One small wheel is to do two jobs in a crawling toy robot: four copies guide a 0.8 mm cord under the body, and three carry a bought tyre, 14 mm across and 6 mm wide, with a bore of 10.9 mm and a bead inside it that is 3.3 mm wide at its foot and reaches in to a radius of 4.3 mm. All turn on cross axles of 4.7 mm over the tips, with 8.2 mm between their neighbours. The cord can pull with 35 N and is tied round the last wheel; it passes on the hinge side of the axles, so a smaller running radius gives it more leverage. Seven are needed a year.

One groove serves both cord and tyre. It is 3.6 mm wide at the rim, which takes the tyre's bead, and narrows to 2.6 mm at its floor. The rim is 11.2 mm across, so the tyre sits on it with 3% of stretch.

The floor should be small, for the cord's leverage. At 7 mm across it leaves 1.1 mm of wall round a bore of 4.85 mm; sintered powder needs 0.8 mm. The cord then runs 3.9 mm from the axle's centre.

The hub is 7.8 mm wide, inside the room given, and the flanges are narrower, so only the hub can rub. The bore bears over 5.9 mm between its end recesses, at worst on the tip of one 1.84 mm arm of the axle: 35 / (1.84 × 5.9) = 3.2 MPa.

PA12 runs dry on the axle at this load. The rim is sintered, and the bore drilled for free running.

The part in FreeCAD (millimetres):

```python
"""Small rim. Pulley, or with its tyre a roller."""

import FreeCAD as App
import Part
from FreeCAD import Vector

M = 8
THICK = 7.8
HOLE, RECESS, RECESS_DEEP = 4.9, 6.2, 0.95
SPRING_BACK = 0.05  # nylon closes by up to this behind a drill
BORE = HOLE - SPRING_BACK  # a drilled hole is drawn at this, its low limit; it is gauged +0.1 / 0
LEDGE = 5.5  # a recess narrows to a flat floor of this size, which leaves the wall that sintered powder needs
SEAT = THICK / 2 - RECESS_DEEP  # from the middle of a hole to the floor of its recess
PULLEY_D = 11.2
PULLEY_CORE = 7
PULLEY_GAP = 3.6


def turned(*points):
    """A round body from its half section, (radius, z)."""
    corners = [Vector(r, 0, z) for r, z in points]
    face = Part.Face(Part.makePolygon(corners + corners[:1]))
    return Part.makeSolid(face.revolve(Vector(0, 0, 0), Vector(0, 0, 1), 360))


def both_ways(*points):
    return [*points, *((r, -z) for r, z in reversed(points) if z)]


def mouth():
    """The half section of a recess, from the hole outward: a flat floor, and a lead-in."""
    return [(BORE / 2, SEAT), (LEDGE / 2, SEAT), (RECESS / 2, M / 2 + 0.2)]


def pin_hole():
    """A round hole with both recesses."""
    return turned(*both_ways(*mouth(), (0, M / 2 + 0.2)))


part = turned(*both_ways((PULLEY_CORE / 2, PULLEY_GAP / 2 - 0.5), (PULLEY_D / 2, PULLEY_GAP / 2), (PULLEY_D / 2, 3.3), (4, 3.3), (3.8, THICK / 2), (0, THICK / 2)))

result = part.cut(pin_hole())
Part.show(result)
```
